This is the load-bearing block of a ball carriage that straddles a profiled rail. Heights are from the rail's foot, y from its centre.

- Table: top at 42, width 90, M10 at 72 x 52 and two at 44 on the centre line. M8 screws also come from below through the outer four. One side locates on a 5 mm deep shoulder.
- Rail: 26 wide, 28 at its foot below the legs, 23.5 high.
- Balls: 5.5 mm, centres at y 13, heights 11 and 19, 45 degree contact, 13 a row. They come back at y 23.
- End caps: M4 at y 24.5, height 27.3, reaching 6.35 in; 2.4 pegs, 4.5 long, at y 27, height 15.
- Side seals: rubber ribs 3.1 wide, 1.7 high, rising from height 7.1 at y 18.

Load is 45 kN static, 28 kN rolling, down or up. The bed rises to 5. We need 50,000 a year, and our saw can't cut profile bar this short.

The rolling contacts need a hard skin and the legs a tough core, so I use 16MnCr5. The blank is drop forged, as sawing is ruled out, then milled, carburised in the channel and ground.

Thirteen 5.5 mm balls set the length at 72. The channel clears the rail by 0.4 at each side and 1 on top. Raceways have a radius of 2.86 and fall away by 0.03 over their last 5.5 mm, so balls take up load gradually. The returns are 5.9 bores inside the legs.

The flanks slope out to the flange, which makes the legs thickest at their root. Four reliefs of radius 9 make room for the M8 heads and leave the flange 12 thick. The two centre holes are blind and stop 1.65 above the channel. Two recesses 0.8 deep leave three narrow lands to grind on top. Slots 2.5 wide squeeze the seals' ribs.

The part in build123d (millimetres):

```python
"""Body."""

import math
from build123d import *

HEIGHT, WIDTH, LENGTH = 42, 90, 72
BOLT_D = 10
BOLT_X = 26
BOLT_Y = 36
MID_BOLT_X = 22
BOLT_SINK = 11.4
BOLT_CORE, MID_THREAD, MID_DEPTH = 8.5, 12, 14.3  # blind centre holes
LOWER_SINK = 10.2  # leaves a seat for the head of an M8 socket screw from below
BOLTS = [(i * BOLT_X, j * BOLT_Y) for i, j in ((1, 1), (-1, 1), (-1, -1), (1, -1))]
MID_BOLTS = [(MID_BOLT_X, 0), (-MID_BOLT_X, 0)]
RECESS_Y, RECESS_W, RECESS, ROOT_R = 18.25, 17.5, 0.8, 1
EDGE_BREAK, END_BREAK = 1, 0.5
DATUM_Z, DATUM_STEP = 35.6, 0.5  # the datum edge is on -Y
FLANGE_Z, SLOPE_Z, LEG_Z, SOLE_Y, LEG_Y = 30, 28, 6.5, 28, 30
RELIEF_R, RELIEF_Y = 9, 37.5  # room for M8 socket screws from below
CHANNEL_Y, CHANNEL_Z = 13.4, 24.5
POINT_ANGLE, MOUTH = 140, 0.3  # drill points and lead-in chamfers
BALL_D = 5.5
ROW_Y, ROW_MID, ROW_PITCH, CONTACT = 13, 15, 8, 45
ROWS = (ROW_MID - ROW_PITCH / 2, ROW_MID + ROW_PITCH / 2)
GROOVE_R = 0.52 * BALL_D
RUN_IN = 0.03  # a ball's squeeze at 28 kN: each raceway falls away by this over its last ball
RACEWAY = [(GROOVE_R + RUN_IN, -LENGTH / 2), (GROOVE_R, BALL_D - LENGTH / 2), (GROOVE_R, LENGTH / 2 - BALL_D), (GROOVE_R + RUN_IN, LENGTH / 2)]
RETURN_D, TURN_R = 5.9, 5
TURN_Y, RETURN_Y = ROW_Y + TURN_R, ROW_Y + 2 * TURN_R
RETURNS = [(side * RETURN_Y, z) for side in (1, -1) for z in ROWS]
SCREW_Y, SCREW_Z = 24.5, 27.3
SCREWS = [(SCREW_Y, SCREW_Z), (-SCREW_Y, SCREW_Z)]
PEG_D = 2.5
PEG_Y = 27
PEG_HOLE = 5
PEGS = [(PEG_Y, ROW_MID), (-PEG_Y, ROW_MID)]
WIPER_W = 39
SEAL_Y = WIPER_W / 2
SEAL_Z = 7.1
SLOT_W = 2.5
SLOT_DEEP = 2.4
SCREW_D = 4
SCREW_CORE = 3.3
SCREW_THREAD = 9
SCREW_DEPTH = 11
NECK_BORE = 4.2
NECK_DEEP = 1.2
ENDS = [Rot(0, 0, turn) * Pos(LENGTH / 2, 0, 0) for turn in (180, 0)]
ON_BASE = (Align.CENTER, Align.MIN)
UP = (Align.CENTER, Align.CENTER, Align.MIN)
DOWN = (Align.CENTER, Align.CENTER, Align.MAX)


def both_sides(half):
    return half + [(-y, z) for y, z in reversed(half)]


def groove_centres(way):
    """Centres of four grooves that touch the balls at the contact angle: way is 1 in the body, -1 in the rail."""
    off, a = way * (GROOVE_R - BALL_D / 2), math.radians(CONTACT)
    return [(side * (ROW_Y - off * math.cos(a)), z + up * off * math.sin(a)) for side in (1, -1) for z, up in zip(ROWS, (-1, 1))]


def drilled(d, depth):
    """A blind hole with its drill point, from z = 0 down."""
    with BuildPart() as hole:
        Cylinder(d / 2, depth, align=DOWN)
        with Locations((0, 0, -depth)):
            Cone(0, d / 2, d / 2 / math.tan(math.radians(POINT_ANGLE / 2)), align=DOWN)
    return hole.part


flank = WIDTH / 2 - DATUM_STEP
with BuildPart() as body:
    with BuildSketch(Plane.YZ):
        Polygon(*both_sides([(SOLE_Y, LEG_Z), (flank, SLOPE_Z), (WIDTH / 2, SLOPE_Z), (WIDTH / 2, HEIGHT - EDGE_BREAK),
                             (WIDTH / 2 - EDGE_BREAK, HEIGHT)]), align=None)
        # the step that leaves the datum edge standing, and the two recesses between the lands
        with Locations((flank + RECESS_W / 2, 0), (-flank - RECESS_W / 2, 0)):
            RectangleRounded(RECESS_W, DATUM_Z, ROOT_R, align=ON_BASE, mode=Mode.SUBTRACT)
        with Locations((RECESS_Y, HEIGHT - RECESS), (-RECESS_Y, HEIGHT - RECESS)):
            RectangleRounded(RECESS_W, RECESS_W, ROOT_R, align=ON_BASE, mode=Mode.SUBTRACT)
        # seat of the side seals, and the channel for the rail
        RectangleRounded(2 * (SEAL_Y + ROOT_R), SEAL_Z, ROOT_R, align=ON_BASE, mode=Mode.SUBTRACT)
        RectangleRounded(2 * CHANNEL_Y, CHANNEL_Z, ROOT_R, align=ON_BASE, mode=Mode.SUBTRACT)
    extrude(amount=LENGTH / 2, both=True)
    with BuildPart(mode=Mode.INTERSECT) as envelope:
        Box(LENGTH, WIDTH, HEIGHT, align=UP)
        chamfer(envelope.edges() - envelope.edges().filter_by(Axis.X), END_BREAK)
    # four raceways with their run-ins
    for y, z in groove_centres(1):
        with BuildSketch(Plane.XY.offset(z)):
            Polygon((-LENGTH / 2, y), *[(x, y + r) for r, x in RACEWAY], (LENGTH / 2, y), align=None)
        revolve(axis=Axis((0, y, z), (1, 0, 0)), mode=Mode.SUBTRACT)
    # reliefs under the flange's corners
    with BuildPart(mode=Mode.SUBTRACT) as relief:
        with BuildSketch():
            with Locations((BOLT_X, LEG_Y), (BOLT_X - RELIEF_R, RELIEF_Y)):
                Rectangle(4 * RELIEF_R, 4 * RELIEF_R, align=Align.MIN)
            with Locations((BOLT_X, RELIEF_Y)):
                Circle(RELIEF_R)
        extrude(amount=FLANGE_Z)
        fillet(relief.edges().group_by(Axis.Z)[-1], ROOT_R)
        mirror(about=Plane.XZ)
        mirror(about=Plane.YZ)
    # slots for the side seals
    with BuildSketch(Plane.YZ):
        with Locations((TURN_Y, SEAL_Z), (-TURN_Y, SEAL_Z)):
            SlotOverall(2 * SLOT_DEEP, SLOT_W, rotation=90)
    extrude(amount=LENGTH / 2, both=True, mode=Mode.SUBTRACT)
    # fixing holes
    with Locations(Plane.XY.offset(HEIGHT)):
        with Locations(*BOLTS):
            CounterSinkHole(BOLT_D / 2, BOLT_SINK / 2, HEIGHT - FLANGE_Z, 90)
        with Locations(*MID_BOLTS):
            CounterSinkHole(BOLT_D / 2, BOLT_SINK / 2, MID_THREAD, 90)
            add(drilled(BOLT_CORE, MID_DEPTH), mode=Mode.SUBTRACT)
    # their countersinks from below
    with Locations(*[(x, y, FLANGE_Z) for x, y in BOLTS]):
        Cone(LOWER_SINK / 2, 0, LOWER_SINK / 2, align=UP, mode=Mode.SUBTRACT)
    # in each end face: returns, raceway lead-ins, screw holes and peg holes
    with Locations(*[end * Plane.YZ.location for end in ENDS]):
        with Locations(*RETURNS):
            CounterSinkHole(RETURN_D / 2, RETURN_D / 2 + MOUTH, LENGTH / 2, 90)
        with Locations(*groove_centres(1)):
            Cone(0, GROOVE_R + MOUTH, GROOVE_R + MOUTH, align=DOWN, mode=Mode.SUBTRACT)
        with Locations(*SCREWS):
            add(drilled(NECK_BORE, NECK_DEEP), mode=Mode.SUBTRACT)
            Hole(SCREW_D / 2, SCREW_THREAD)
            add(drilled(SCREW_CORE, SCREW_DEPTH), mode=Mode.SUBTRACT)
        with Locations(*PEGS):
            add(drilled(PEG_D, PEG_HOLE), mode=Mode.SUBTRACT)

result = body.part
```
